This cover closes the back of a greeting robot from knee to waist, and gives access to its controls. Heights are from the floor, depths behind the side seam.

At the seam it meets the front cover, whose edge lies 241 mm from the middle at height 520, 257 at 634, 232 at 804 and 158 at 923. The front cover offers M4 threads on each flank, 14 behind the seam, at 608 and 985. The base cover's opening at 520 is about 488 wide and 135 deep; the chest cover's at 1,014 is about 313 by 132. It tucks into both.

A flat hatch, 190 × 376, centred at 743, closes it with six M4 screws, 86 to each side and 140 apart, into two tapped steel strips, 15 × 300 and 4 thick, glued behind the cover. Behind lies a control bay 148 wide, with boards from 654 to 912 and a switch panel 158 back at height 600. Expect 60 N pushes. Quantity: 100 a year, on cheap tooling.

The back is curved and the hatch is flat, so the cover needs a flat seat. I raise one out of the surface, 206 × 392 mm, with its face 164 mm behind the seam, just clear of the switch panel. Its edges are rounded, and what stays flat still takes the whole hatch. The sides flare by 4 degrees so that it leaves the mould.

The opening is 154 × 346 mm: 3 mm wider than the bay on each side, and tall enough to show every board and the switches. That leaves the hatch 15 mm or more to lie on, with its six 4.5 mm screw holes 9 mm outside the opening.

ABS sheet, vacuum-formed to a wall of about 3 mm, needs one cheap mould; the opening is routed afterwards. Over a mould this deep the sheet stretches to about twice its area, so it must start about 6 mm thick; 3 mm sheet would end near 1.5. The cover runs from 514 to 1,022 mm, to tuck into both neighbours. Four more 4.5 mm holes, on the flanks, take the seam screws.

The part in FreeCAD (millimetres):

```python
"""Body rear."""

import math
import FreeCAD as App
import Part
from FreeCAD import Vector

WALL = 3
DRAFT = 3
SEAM = 0.4  # half the gap between a front and a rear shell
BODY_FROM, BODY_TO = 514, 1022  # the body shells tuck into the chest, and with 2 mm of room or more into the base
GROOVE_ROOT = 8
SKIN_ROWS = {
    "thighs": [(500, 240, 127, 129, 3.3, 45, 0), (525, 241, 129, 130, 3.3, 45, 0), (560, 252, 149, 143, 3.3, 48, 10), (602, 259, 157, 149, 3.2, 50, 32), (645, 256, 159, 151, 3, 44, 57),
               (677, 237, 153, 149, 2.8, 4, 80)],
    "hips": [(689, 240, 161, 155, 2.8, 0, 80), (735, 234, 167, 154, 2.7, 0, 68), (795, 215, 170, 151, 2.7, 0, 48), (855, 176, 162, 142, 2.9, 0, 26), (912, 155, 147, 132, 3.2, 0, 8),
             (975, 155, 144, 131, 3.6, 0, 0), (1035, 155, 144, 131, 3.9, 0, 0)],
}  # a V-shaped crease lies between thighs and hips
SKIN_TURNS = [-4, 0, 6, 13, 21, 29, 37, 45, 53, 60, 67, 73, 78, 82, 85, 87.5]
SKIN_TURNS = [*SKIN_TURNS, 90, *(180 - turn for turn in SKIN_TURNS[::-1])]
SKIN_STEPS = {"thighs": 14, "hips": 20}
BAY_Y, BAY_Z, BAY_W, BAY_H, BAY_CORNER = 164, 743, 206, 392, 24  # raised seat of the hatch
SURROUND_EDGE = 7
OPENING_W = 154
OPENING_H = 346
OPENING_CORNER = 10
HATCH_SCREW_X, HATCH_SCREW_PITCH = 86, 140
SEAM_SCREW_Y = 14
SEAM_BLOCKS = {"Thigh block": ("thighs", 585), "Waist block": ("hips", 985)}
CLEAR = {4: 4.5}  # clearance holes


def blend(rows, u):
    """The row at u (0 to 1) on the fair curve that the guide rows steer."""
    beyond = lambda a, b: [2 * p - q for p, q in zip(a, b)]
    guides = [beyond(rows[0], rows[1]), *rows, beyond(rows[-1], rows[-2])]
    k = min(max(int(u * (len(rows) - 1)), 0), len(rows) - 2)
    t = u * (len(rows) - 1) - k
    weights = ((1 - t) ** 3, 3 * t**3 - 6 * t * t + 4, 3 * t * (1 + t - t * t) + 1, t**3)
    return [sum(w * v for w, v in zip(weights, column)) / 6 for column in zip(*guides[k : k + 4])]


def stations(rows, count, columns=3):
    """Values of u at even steps along the outline."""
    fine = [blend(rows, k / 2000)[:columns] for k in range(2001)]
    run = [0]
    for a, b in zip(fine, fine[1:]):
        run.append(run[-1] + math.dist(a, b))
    return [0, *(sum(r <= run[-1] * k / count for r in run) / 2000 for k in range(1, count)), 1]


def solve(rising, goal, low, high):
    for _ in range(40):
        low, high = ((low + high) / 2, high) if rising((low + high) / 2) < goal else (low, (low + high) / 2)
    return low


def oval(turn, fullness):
    """A point of the unit oval: fullness 2 is a circle, 4 a cushion."""
    c, s = math.cos(math.radians(turn)), math.sin(math.radians(turn))
    reach = (abs(c) ** fullness + abs(s) ** fullness) ** (-1 / fullness)
    return reach * c, reach * s


def normal_of(surface, u, turn):
    along = surface(u, turn + 0.1) - surface(u, turn - 0.1)
    return along.cross(surface(u + 0.001, turn) - surface(u - 0.001, turn)).normalize()


def skin_surface(stretch):
    """The rear half of thighs or hips."""

    def surface(u, turn):
        z, half, _, depth, fullness, _, rise = blend(SKIN_ROWS[stretch], u)
        across, out = oval(turn, fullness)
        x = (half - math.tan(math.radians(DRAFT)) * depth * out * (1 - out)) * across
        aside = math.hypot(x, GROOVE_ROOT) - GROOVE_ROOT
        return Vector(x, depth * out, z + rise * aside / (half - GROOVE_ROOT))

    return surface


def sewn(stretches):
    """The solid that lofts through these runs of sections enclose; the first and the last section are flat."""
    sides = [face for sections in stretches for face in Part.makeLoft(sections, False, False, False, 8).Faces]
    shell = Part.makeCompound([*sides, Part.Face(stretches[0][0]), Part.Face(stretches[-1][-1])])
    shell.sewShape()
    return Part.makeSolid(shell.Shells[0])


def mitre(edge, turn, out):
    """How the wall's thickness runs at the lower (0) or upper (1) edge of the ledge between thighs and hips."""
    thighs, hips = skin_surface("thighs"), skin_surface("hips")
    ledge = lambda u, turn: thighs(1, turn) * (1 - u) + hips(0, turn) * u
    other = normal_of(ledge, edge, turn)
    return (out + other) * (1 / (1 + out.dot(other)))


def skin(inset=0):
    """The rear half of the body as a solid, inset from its outer face."""
    stretches = []
    for stretch in SKIN_ROWS:
        surface, sections = skin_surface(stretch), []
        for u in stations(SKIN_ROWS[stretch], SKIN_STEPS[stretch]):
            points = [surface(u, turn) - normal_of(surface, u, turn) * inset for turn in SKIN_TURNS]
            if u in (0, 1) and blend(SKIN_ROWS[stretch], u)[6] > 1:
                points = [surface(u, turn) - mitre(1 - u, turn, normal_of(surface, u, turn)) * inset for turn in SKIN_TURNS]
            elif u in (0, 1):
                points = [Vector(p.x, p.y, points[0].z) for p in points]
            spline = Part.BSplineCurve()
            spline.interpolate(Points=points, Parameters=[float(turn) for turn in SKIN_TURNS])
            sections.append(Part.Wire([spline.toShape(), Part.LineSegment(points[-1], points[0]).toShape()]))
        stretches += [[stretches[-1][-1], sections[0]], sections] if stretches else [sections]
    return sewn(stretches)


def on_skin(stretch, z, y, hand):
    """The point of the outer face in the row at height z, and at y on the flank of that hand, and the way out there."""
    surface = skin_surface(stretch)
    u = solve(lambda u: blend(SKIN_ROWS[stretch], u)[0], z, 0, 1)
    turn = solve(lambda turn: abs(surface(u, turn).y), y, 0, 60)
    turn = turn if hand == 1 else 180 - turn
    return surface(u, turn), normal_of(surface, u, turn)


def rounded_rectangle(width, height, corner, y):
    """A wire around the middle of the hatch, upright at y."""
    a, b = width / 2 - corner, height / 2 - corner
    arcs = []
    for x, z, start in ((a, b, 0), (-a, b, 90), (-a, -b, 180), (a, -b, 270)):
        turns = [math.radians(start + turn) for turn in (0, 45, 90)]
        arcs.append([Vector(x + corner * math.cos(t), y, BAY_Z + z + corner * math.sin(t)) for t in turns])
    edges = []
    for k, arc in enumerate(arcs):
        edges += [Part.Arc(*arc).toShape(), Part.LineSegment(arc[2], arcs[(k + 1) % 4][0]).toShape()]
    return Part.Wire(edges)


def hatch_seat(inset=0):
    """A flat-topped rise of the shell, with a round edge. Its sides run back along y and widen, for draft."""
    top, depth = BAY_Y - inset, 70
    flare = depth * math.tan(math.radians(DRAFT + 1))
    rise = Part.makeLoft([
        rounded_rectangle(BAY_W - 2 * inset, BAY_H - 2 * inset, BAY_CORNER - inset, top),
        rounded_rectangle(BAY_W + 2 * (flare - inset), BAY_H + 2 * (flare - inset), BAY_CORNER + flare - inset, top - depth),
    ], True, True)
    return rise.makeFillet(SURROUND_EDGE - inset, [e for e in rise.Edges if e.CenterOfMass.y > top - 0.01])


def blank_shell():
    """A formed half shell, trimmed at its seam and at both ends."""
    shell = skin().fuse(hatch_seat()).removeSplitter()
    shell = shell.common(Part.makeBox(1000, 500 - SEAM, BODY_TO - BODY_FROM, Vector(-500, SEAM, BODY_FROM)))
    return shell.cut(skin(WALL)).cut(hatch_seat(WALL))


def seam_holes():
    return [on_skin(stretch, z, SEAM_SCREW_Y, hand) for stretch, z in SEAM_BLOCKS.values() for hand in (1, -1)]


def hatch_screws():
    return [(Vector(x, BAY_Y, BAY_Z + k * HATCH_SCREW_PITCH), Vector(0, 1, 0)) for x in (-HATCH_SCREW_X, HATCH_SCREW_X) for k in (-1, 0, 1)]


shell = blank_shell()
opening = Part.Face(rounded_rectangle(OPENING_W, OPENING_H, OPENING_CORNER, BAY_Y - 2 * WALL))
shell = shell.cut(opening.extrude(Vector(0, 4 * WALL, 0)))
for at, out in seam_holes() + hatch_screws():
    shell = shell.cut(Part.makeCylinder(CLEAR[4] / 2, 5 * WALL, at - out * (3 * WALL), out))

result = shell
Part.show(result)
```
